Upper half of a drone's folding arm and rotor pod, 240,000 a year. Datum: hinge axis, x outward, z up, mm.

- Lower half meets it at z -0.5: 12 wide at the root, 9.6 from x 20 to 45, then a pod of radius 12.5 round x 75.2 with a lobe to x 89.8.
- 1.7 screws come from below at x 8.5, 48 and 86.4.
- Hinge tenon: 8.4 wide, z ±3, to x 11.5.
- Inside the arm: two 0.8 and two 0.6 leads, which enter over the tenon, and an LED at x 31; all reach up to z 5.1.
- Open stop: a fixed face at x 2.5, from z 7.5 up to about 11.
- Load: 10 N upward at x 65.8.
- Inside the pod: a 16.5 gear at x 75.2, z 9.5 to 11.5; a pinion at x 65.8, up to z 14.2; under it the motor's sleeve, 10.7 across, up to z 9.5.
- A separate cap closes the pod's top at z 15.3; blades sweep above z 20.
- Lamp lens: hold its tabs down at x 20 and 42, z -0.5.

The 10 N load makes 10 x 65.8 = 658 N mm about the hinge. The stop's middle is 8.6 mm above the axis, so the end face takes 77 N. I close the arm's end with a 1 mm wall that bears on about 20 mm², near 4 MPa, and back it with a 1.2 mm rib to the root screw's boss.

ABS with 1 mm walls is light and takes paint. The slim part is a channel 7 mm high with a 7 mm spine; it sees 10 x 46 / 23 mm³ = 20 MPa even without help from the lower half.

The pod's wall is 0.95 mm and tapers inward as it rises, leaving about 1 mm round the gear. Its top is left open for the cap. A crest carries the arm's spine up the pod's tail. Two thin ribs reach down to the seam and hold the lamp lens.

The model, in FreeCAD:

```python
"""Arm top. Here x runs from the drone's centre and z from the ground: the hinge axis lies at x 45, z 14.5."""

import math
import FreeCAD as App
import Part
from FreeCAD import Vector

ROTOR_SPACING = 170
ROTOR_X = ROTOR_SPACING / math.sqrt(2)
DRAFT = math.tan(math.radians(0.7))
SCREW = 1.7
PILOT = 1.3
BOSS = 3.6
COVER = 0.95
PIN_Z = 14.5
YOKE_FACE = 47.5
YOKE_LINTEL = 22
TENON_HALF = 4.2
TENON_HIGH = 6
SKIN = 1
SEAM = 14
ARM_ROWS = [  # x, half width at the seam, half width of the spine, top, bottom
    (YOKE_FACE - 7, 6, 5.8, 24.4, 8.5), (50.5, 6, 5.8, 24.5, 8.5), (56, 5.95, 5.7, 24.4, 9.4), (58.5, 5.4, 4.8, 22.8, 11),
    (61, 4.85, 3.7, 21.2, 11.9), (65, 4.8, 3.5, 21, 12), (90, 4.8, 3.5, 21, 12), (106, 5.1, 3.9, 23.5, 12)]
POD_ROWS = [  # z, radius, x of the tail, half width of the tail
    (13, 12.55, 96.2, 4.2), (17, 12.35, 97, 4.15), (21, 11.8, 98.4, 4.1), (25.5, 10.6, 100.6, 4), (32, 7.9, 105, 3.7)]
CREST_ROWS = [(90, 2.2, 20.5), (94, 2.4, 21.3), (97, 2.4, 23), (99.5, 2.3, 25.7), (101.5, 2.1, 28.1), (103.6, 1.9, 29.6)]  # x, half width, top: the spine sweeps up the pod's tail
POD_TOP = 29.8
CHIN_X = 130.4
CHIN_R = 4.4
CHIN_HALF = 6.2
CHIN_TOP = 19.6
RING_X = 75
ROOT_SCREW_X, NECK_SCREW_X, CHIN_SCREW_X = 53.5, 93, 131.4
LENS_FROM = 66
LENS_TO = 86
LENS_TOP = 14


def both_sides(points):
    """A closed outline from its half at +x."""
    return [*points, *[(-x, y) for x, y in reversed(points)]]


def box_ring(x0, x1, y0, y1, z):
    return Part.makePolygon([Vector(x, y, z) for x, y in ((x0, y0), (x1, y0), (x1, y1), (x0, y1), (x0, y0))])


def loft(wires):
    """A smooth solid through closed sections."""
    return Part.makeLoft(wires, True, False, False, 8)


def slab(x0, x1, y0, y1, z0, z1):
    return Part.makeBox(x1 - x0, y1 - y0, z1 - z0, Vector(x0, y0, z0))


def rib(x0, x1, y0, y1, end, root):
    """A drafted block that has these sizes at its free end and grows toward its root."""
    g = abs(root - end) * DRAFT
    return Part.makeLoft([box_ring(x0, x1, y0, y1, end), box_ring(x0 - g, x1 + g, y0 - g, y1 + g, root)], True, True)


def post(x, y, d, end, root):
    """A drafted boss or core pin, d across at its free end."""
    high = abs(root - end)
    return Part.makeCone(d / 2, d / 2 + high * DRAFT, high, Vector(x, y, end), Vector(0, 0, root - end))


def turned(points, x=0, y=0):
    """A body of revolution about an upright axis, from (radius, z) points."""
    outline = Part.makePolygon([Vector(r, 0, z) for r, z in [*points, points[0]]])
    return Part.Face(outline).revolve(Vector(0, 0, 0), Vector(0, 0, 1), 360).translated(Vector(x, y, 0))


def pilot(x, y, d, mouth, floor):
    """A blind hole for a tapping screw or a pressed part, with its lead-in."""
    way = math.copysign(1, floor - mouth)
    return turned([(0, mouth - way), (d / 2 + 0.3, mouth - way), (d / 2 + 0.3, mouth), (d / 2, mouth + 0.3 * way), (d / 2, floor), (0, floor)], x, y)


def even(rows, count):
    """Rows at even steps on curves through the given ones that never overshoot them."""
    steps = [math.hypot(b[0] - a[0], max(abs(v - u) for u, v in zip(a[1:], b[1:]))) for a, b in zip(rows, rows[1:])]
    rates = [[(v - u) / h for u, v in zip(a, b)] for a, b, h in zip(rows, rows[1:], steps)]
    slopes = [rates[0], *([2 * p * q / (p + q) if p * q > 0 else 0 for p, q in zip(a, b)] for a, b in zip(rates, rates[1:])), rates[-1]]
    out = []
    for i in range(count):
        s, k = i * sum(steps) / (count - 1), 0
        while k < len(steps) - 1 and s > steps[k]:
            s, k = s - steps[k], k + 1
        t, h = s / steps[k], steps[k]
        out.append([(1 + 2 * t) * (1 - t) ** 2 * a + t * (1 - t) ** 2 * h * p + t * t * (3 - 2 * t) * b + t * t * (t - 1) * h * q
                    for a, b, p, q in zip(rows[k], rows[k + 1], slopes[k], slopes[k + 1])])
    return out


def arch(poles):
    """A smooth section guided by its poles and closed by a straight line."""
    poles = [Vector(*p) for p in poles]
    knots = [float(i) for i in range(len(poles) - 2)]
    curve = Part.BSplineCurve()
    curve.buildFromPolesMultsKnots(poles, [4] + [1] * (len(knots) - 2) + [4], knots, False, 3)
    return Part.Wire([curve.toShape(), Part.LineSegment(poles[-1], poles[0]).toShape()])


def arm_tube(wall=0):
    """The arm above its seam, or the room that far inside it; it runs on a little past the seam."""
    rows, sections = even(ARM_ROWS, 29), []
    for k, (x, half, spine, top, bottom) in enumerate(rows):
        a, b = rows[max(k - 1, 0)], rows[min(k + 1, len(rows) - 1)]
        thick = wall * math.hypot(1, (b[3] - a[3]) / (b[0] - a[0]))
        half, spine, past = half - wall, spine - wall, 0.5 + 0.6 * wall
        high, ledge = top - SEAM - thick, 2.1 - 0.8 * wall
        poles = [(half + 0.02, -past), (half - 0.02, 0.4 * ledge), (half - 0.07, 0.85 * ledge), (0.5 * (half + spine), ledge), (spine + 0.08, 1.1 * ledge), (spine + 0.04, 0.42 * high), (spine - 0.02, 0.62 * high), (spine - 0.12, 0.87 * high), (0.55 * spine, high)]
        sections.append(arch([(x, y, SEAM + z) for y, z in both_sides(poles)]))
    return loft(sections)


def pod_ring(z, radius, tail, half, inset=0):
    """A drop shape: round about the rotor, drawn out over the motor to a blunt tail."""
    r, centre, corner = 2, Vector(ROTOR_X, 0, z), Vector(tail + 2, half - 2, z)
    way = corner - centre
    turn = math.atan2(way.y, way.x) - math.acos((radius - r) / way.Length)

    def on(c, size, a, s):
        return Vector(c.x + (size - inset) * math.cos(a), s * (c.y + (size - inset) * math.sin(a)), z)

    def bend(s):
        return [on(corner, r, a, s) for a in (turn, (turn + math.pi) / 2, math.pi)]

    left, right = bend(1), bend(-1)
    start, end = on(centre, radius, turn, -1), on(centre, radius, turn, 1)
    parts = [Part.Arc(start, on(centre, radius, 0, 1), end),
             Part.LineSegment(end, left[0]), Part.Arc(*left), Part.LineSegment(left[2], right[2]),
             Part.Arc(*right[::-1]), Part.LineSegment(right[0], start)]
    return Part.Wire([p.toShape() for p in parts])


def pod(inset=0):
    rows = even(POD_ROWS, 8)
    rows[0][0] -= 0.2 * inset
    rows[-1][0] += 0.02 * inset
    return loft([pod_ring(*row, inset * (1 + 0.15 * k / 7)) for k, row in enumerate(rows)])


def chin(end):
    """The oval lobe for the pod's outer screw."""
    rows = [(SEAM + (end - SEAM) * rise, size) for rise, size in ((-0.06, 1), (0.25, 0.96), (0.52, 0.86), (0.76, 0.69), (0.93, 0.46), (1, 0.2))]
    return loft([Part.Wire([Part.Ellipse(Vector(CHIN_X, CHIN_HALF * size, z), Vector(CHIN_X - CHIN_R * size, 0, z), Vector(CHIN_X, 0, z)).toShape()]) for z, size in rows])


def crest(wall=0):
    rows = [(x, half - wall, top - 1.5 * wall) for x, half, top in even(CREST_ROWS, 10)]
    return loft([arch([(x, y, z) for y, z in both_sides([(half + 0.3, 18), (half + 0.1, (19 + top) / 2), (half, top - 0.3), (0.5 * half, top)])]) for x, half, top in rows])


tenon_top = PIN_Z + TENON_HIGH / 2
end_wall = slab(40, YOKE_FACE + SKIN, -8, 8, 10, 26).cut(rib(39, 50, -TENON_HALF - 0.1, TENON_HALF + 0.1, 21.2, 9))
bosses = [post(ROOT_SCREW_X, 0, BOSS, tenon_top, 26), post(NECK_SCREW_X, 0, 2 * SCREW, SEAM - 2, 24), post(CHIN_SCREW_X, 0, BOSS, SEAM - 2, 28),
          rib(YOKE_FACE + 0.5, ROOT_SCREW_X, -0.6, 0.6, YOKE_LINTEL - 0.6, 26),  # backs the face that stops the open arm
          *[rib(x - 0.5, x + 0.5, -0.5, 0.5, LENS_TOP, 24) for x in (LENS_FROM - 1, LENS_TO + 1)]]  # these two hold the lamp lens down
top = arm_tube().fuse([pod(), crest(), chin(CHIN_TOP)])
top = top.cut(arm_tube(SKIN).fuse([pod(COVER), crest(SKIN)]).cut([end_wall, *bosses]))
top = top.common(slab(YOKE_FACE, 140, -20, 20, SEAM, POD_TOP))
top = top.cut(slab(RING_X - 0.3, RING_X + 0.3, -6, 6, 19.6, 24).cut(arm_tube(0.2)))
top = top.cut([pilot(ROOT_SCREW_X, 0, PILOT, tenon_top, 22.9), pilot(NECK_SCREW_X, 0, PILOT, SEAM, 19.2), pilot(CHIN_SCREW_X, 0, PILOT, SEAM, 18.2)])

result = top.removeSplitter()
Part.show(result)
```
